This cross member closes one end of the table area in a laser cutter's bed and keeps the two side beams at their distance. From its middle, at underside level, the side beams' inner faces lie 860 mm to each side and are 200 mm high. A table rim 40 mm wide rests along its top, and a lengthwise member 60 mm wide and 100 mm high meets one long face at the middle, starting at the underside. Slag hoppers hang on that same face from 20 mm up. The worst load is one end of a 700 kg sheet set down first, about 3.5 kN spread along the top. After welding, the frame is heated to 600 °C, with the member's ends closed. Yearly need: 400.

The side beams are 200 mm high, so a tube of the same height joins them over their full depth and holds them against twisting. The member is sawn from 100 x 200 x 6 S235 box tube, 1720 mm long. Its 100 mm width leaves ample room for the 40 mm rim.

Under 3.5 kN spread over 1720 mm the moment is 0.75 kN m. With about 175 cm³ of section modulus that is 4.3 MPa, and the sag is under 0.1 mm, so the rim stays level.

The tall flat face takes the lengthwise member and the hoppers without brackets. Since the side beams shut both ends, a 5 mm hole in the middle of the underside vents the tube in the furnace and stays clear of falling dust.

CAD program (build123d, mm):

```python
"""End tube. The origin lies at floor level, 400 mm below the middle of the underside."""

from build123d import *

FRAME_X = (860, 1060)
FRAME_Z = (400, 600)
POST_WALL = 6
BREATHER_D = 5  # vents each tube that the welds shut
CROSS = 100
UP = (0, 0, 1)
RIGHT = (1, 0, 0)
BACK = (0, 1, 0)
CUT = Mode.SUBTRACT


def around(middle, size):
    return middle - size / 2, middle + size / 2


def facing(point, way):
    return Plane(origin=point, z_dir=way).location


def rods(places, d, span, mode=Mode.ADD):
    """Cylinders along the z of each place."""
    with Locations(*[(p if isinstance(p, Location) else Pos(*p)) * Pos(0, 0, sum(span) / 2) for p in places]):
        Cylinder(d / 2, abs(span[1] - span[0]), mode=mode)


def outline(corners):
    """A sketch through corners (u, v), or (u, v, radius) where they are rounded."""
    with BuildSketch() as sketch:
        Polygon(*[c[:2] for c in corners], align=None)
        for radius in {c[2] for c in corners if len(c) > 2}:
            fillet([sketch.vertices().sort_by_distance((*c[:2], 0))[0] for c in corners if c[2:] == (radius,)], radius)
    return sketch.sketch


def oblong(u, v, radius=0):
    return outline([(a, b, radius) if radius else (a, b) for a, b in ((u[0], v[0]), (u[1], v[0]), (u[1], v[1]), (u[0], v[1]))])


def prism(sketch, axis, span, mode=Mode.ADD):
    """Extrudes a sketch of (y, z), (x, z) or (x, y) along the third axis."""
    plane, way = {"x": (Plane.YZ, RIGHT), "y": (Plane.XZ, BACK), "z": (Plane.XY, UP)}[axis]
    return extrude(Pos(Vector(way) * min(span)) * (plane.location * sketch), abs(span[1] - span[0]), dir=way, mode=mode)


def tube(axis, u, v, span, wall):
    """Cold-formed rectangular tube."""
    prism(oblong(u, v, 1.5 * wall), axis, span)
    prism(oblong((u[0] + wall, u[1] - wall), (v[0] + wall, v[1] - wall), 0.5 * wall), axis, span, CUT)


def breather(point, wall, way=UP):
    rods([facing(point, way)], BREATHER_D, (0, 2 * wall), CUT)


with BuildPart() as part:
    tube("x", around(0, CROSS), FRAME_Z, around(0, 2 * FRAME_X[0]), POST_WALL)
    breather((0, 0, FRAME_Z[0]), POST_WALL)

result = part.part
```
